Please design the front outer panel of a teaching robot. It hides the deck's edge and the nose, and goes on from the front. Datum: floor, midway between the axles; x right, y forward, z up, mm.

Behind it lie the deck's side lips, outer faces at x ±135.5, each with an M3 thread at y -7, z 120; and a nose bracket, face at y 193, with M3 threads at x ±33, z 76. The deck's top is z 135.

The front wheels, 97 in diameter, turn about y 119, z 48.5, between x 128 and 160. They go on after the panel, onto shafts that end at x ±127.5. The rear panel's edge runs through (y, z) = (-43.5, 135), (-30, 109.5), (-30, 101), (-13, 71). Below that it slants inward by 18 degrees, and comes forward to y -7.5 at 16 down the slant and -5 at 24.

A trim inside has 27.5 corners. Its edge falls from z 135 at y 165 to 116 at y 195. Its badge comes forward to y 195, 69 wide at z 116.5 and 55 at z 111.5.

Stay within x ±140, y 200 and above z 40. Light knocks only. 200 a year.

One strip of 2 mm 5052-H32 wraps both sides and the nose, so the front has no joint. It is laser-cut, and two flaps are bent on the brake before the corners are rolled to 30 mm outside radius. The flat blank is easier to bend than the closed U.

The sides stand at x 137.5, against the deck's lips, and the nose at y 195, against its bracket. Over the wheels the lower edge is at z 101, 4 mm clear of the tyres, and it drops to z 50 round the corners. Between the wheels each side reaches lower, and from z 71 it folds inward by 18 degrees for 24 mm, in line with the rear panel.

The rear edge keeps 0.5 mm from its neighbour at the top and at the lower end; between them the gap opens to about 10 mm. The upper edge falls with the trim, and a notch leaves 0.5 mm round the badge.

The side holes are slots, 5 mm long fore and aft, because the rolled corners add their errors there. The nose also has a 76 x 10 mm slot and a notch below.

The part in FreeCAD (millimetres):

```python
"""Front skirt."""

import math
import FreeCAD as App
import Part
from FreeCAD import Vector

SIDES = (-1, 1)
T, BEND_R = 2, 2
BEND = T + BEND_R  # from a bend's outer corner to the flat
CLEAR_M3 = 3.4
SLOT_PLAY = 1.6  # a slot is so much longer than wide where bends add up
DECK_Z = 135
SKIRT_X = 137.5
SKIRT_R = 30
ARCH_Z = 101
TUCK_Z = 71
TUCK_ANGLE = 18
TUCK_L = 24
SEAM_TOP_Y, SEAM_KNEE, GAP_Y = -43, (-29.5, 109.5), (-13, -3.5)
FRONT_ARCH_Y = (34.5, 51, 163)
SKIRT_SCREW_Z, SKIRT_SCREW_Y = 120, (-55, -7)
NOSE_Y, NOSE_TOP_Z, NOSE_BOTTOM_Z, NOSE_SCREW_X, NOSE_SCREW_Z = 195, 116, 50, 33, 76
NOSE_SLOT, NOSE_SLOT_Z, NOSE_NOTCH, BADGE = (76, 10), 88, (62, 37, 65), (35, 28, 111)
CORNER_Y, CORNER_ARCH_Z = NOSE_Y - SKIRT_R, 97

X, Y, Z = Vector(1, 0, 0), Vector(0, 1, 0), Vector(0, 0, 1)
SIDE_PLANE = App.Placement(Vector(SKIRT_X, 0, 0), App.Rotation(Y, Z, X)).toMatrix()
NOSE_PLANE = App.Placement(Vector(0, NOSE_Y, 0), App.Rotation(X, 90)).toMatrix()


def both_sides(x, *ys):
    return [(side * x, y) for side in SIDES for y in ys]


def outline(*corners):
    """A polygon through (x, y) corners; a third number rounds that corner."""
    points = [Vector(c[0], c[1], 0) for c in corners]
    edges, ends = [], []
    for i, (corner, point) in enumerate(zip(corners, points)):
        if len(corner) == 3:
            radius = corner[2]
            back = (points[i - 1] - point).normalize()
            ahead = (points[(i + 1) % len(points)] - point).normalize()
            half_angle = back.getAngle(ahead) / 2
            reach = radius / math.tan(half_angle)
            start, end = point + back * reach, point + ahead * reach
            middle = point + (back + ahead).normalize() * (radius / math.sin(half_angle) - radius)
            edges.append(Part.Arc(start, middle, end).toShape())
            ends.append((start, end))
        else:
            ends.append((point, point))
    for (_, start), (end, _) in zip(ends, ends[1:] + ends[:1]):
        edges.append(Part.LineSegment(start, end).toShape())
    return Part.Face(Part.Wire(Part.sortEdges(edges)[0]))


def symmetric(*half):
    """An outline from the corners of its right half."""
    return outline(*half, *((-c[0], *c[1:]) for c in reversed(half)))


def slot(length, width, x, y):
    """A slot along x, with its length between the centres of its ends."""
    a, r = length / 2, width / 2
    return Part.Face(Part.Wire([
        Part.LineSegment(Vector(x - a, y - r, 0), Vector(x + a, y - r, 0)).toShape(),
        Part.Arc(Vector(x + a, y - r, 0), Vector(x + a + r, y, 0), Vector(x + a, y + r, 0)).toShape(),
        Part.LineSegment(Vector(x + a, y + r, 0), Vector(x - a, y + r, 0)).toShape(),
        Part.Arc(Vector(x - a, y + r, 0), Vector(x - a - r, y, 0), Vector(x - a, y - r, 0)).toShape(),
    ]))


def tuck(rear_y, front_y, *corners):
    """The part of the right skirt that folds in between the wheels; its corners are (y, way down)."""
    hinge = Vector(SKIRT_X - BEND, 0, TUCK_Z)
    flat = outline((rear_y, TUCK_Z), *((y, TUCK_Z - down) for y, down in corners), (front_y, TUCK_Z))
    fold = flat.transformed(SIDE_PLANE).extrude(Vector(-T, 0, 0))
    section = Part.Face(Part.makePolygon([
        Vector(SKIRT_X - T, rear_y, TUCK_Z),
        Vector(SKIRT_X, rear_y, TUCK_Z),
        Vector(SKIRT_X, front_y, TUCK_Z),
        Vector(SKIRT_X - T, front_y, TUCK_Z),
        Vector(SKIRT_X - T, rear_y, TUCK_Z),
    ]))
    bend = section.revolve(hinge, Y, TUCK_ANGLE)
    return bend.fuse(fold.rotated(hinge, Y, TUCK_ANGLE))


def nose_top(y):
    """The height of the front skirt's edge and of the trim, which fall toward the nose."""
    return DECK_Z - (DECK_Z - NOSE_TOP_Z) * (y - CORNER_Y) / SKIRT_R


def upright(angle, inner, outer, low, high):
    """An upright rectangle that stands radially at the corner's axis."""
    c, s = math.cos(math.radians(angle)), math.sin(math.radians(angle))
    places = [(inner, low), (outer, low), (outer, high), (inner, high), (inner, low)]
    return Part.makePolygon([Vector(corner_x + r * c, CORNER_Y + r * s, z) for r, z in places])


corner_x, (knee_y, knee_z) = SKIRT_X - SKIRT_R, SEAM_KNEE
sheet = Part.Face(upright(0, SKIRT_R - T, SKIRT_R, NOSE_BOTTOM_Z, NOSE_BOTTOM_Z + DECK_Z))
corner = sheet.revolve(Vector(corner_x, CORNER_Y, 0), Z, 90)
# Its upper and lower edges wind round the corner, square to the sheet
sections = []
for angle in range(-10, 101, 10):
    low = CORNER_ARCH_Z - (CORNER_ARCH_Z - NOSE_BOTTOM_Z) * angle / 45
    high = nose_top(CORNER_Y + SKIRT_R * math.sin(math.radians(angle)))
    sections.append(upright(angle, SKIRT_R - 2 * T, SKIRT_R + T, low, high))
corner = corner.common(Part.makeLoft(sections, True, False, False, 8))

side = outline((SEAM_TOP_Y, DECK_Z, 2), SEAM_KNEE, (knee_y + 5, knee_z), (GAP_Y[1], TUCK_Z), (FRONT_ARCH_Y[0], TUCK_Z),
               (FRONT_ARCH_Y[1], ARCH_Z, 6), (FRONT_ARCH_Y[2], ARCH_Z, 4), (CORNER_Y, CORNER_ARCH_Z), (CORNER_Y, DECK_Z))
half = side.transformed(SIDE_PLANE).extrude(Vector(-T, 0, 0)).multiFuse([
    tuck(GAP_Y[1], FRONT_ARCH_Y[0], (-2.5, 9), (-7, 16), (-4.5, TUCK_L), (30, TUCK_L)),
    corner,
])
nose = symmetric((NOSE_NOTCH[1], NOSE_NOTCH[2], 4), (NOSE_NOTCH[0], NOSE_BOTTOM_Z, 8), (corner_x, NOSE_BOTTOM_Z), (corner_x, NOSE_TOP_Z),
                 (BADGE[0], NOSE_TOP_Z), (BADGE[1], BADGE[2]))
nose = nose.transformed(NOSE_PLANE).extrude(Vector(0, -T, 0))
skirt = half.multiFuse([half.mirror(Vector(0, 0, 0), X), nose]).removeSplitter()

nose_slot = slot(NOSE_SLOT[0] - NOSE_SLOT[1], NOSE_SLOT[1], 0, NOSE_SLOT_Z)
skirt = skirt.cut(nose_slot.transformed(NOSE_PLANE).extrude(Vector(0, -T, 0)))
for x, z in both_sides(NOSE_SCREW_X, NOSE_SCREW_Z):
    skirt = skirt.cut(Part.makeCylinder(CLEAR_M3 / 2, T, Vector(x, NOSE_Y, z), Vector(0, -1, 0)))
screw_slot = slot(SLOT_PLAY, CLEAR_M3, SKIRT_SCREW_Y[1], SKIRT_SCREW_Z)
skirt = skirt.cut(screw_slot.transformed(SIDE_PLANE).extrude(Vector(-2 * SKIRT_X, 0, 0)))

result = skirt.removeSplitter()
Part.show(result)
```
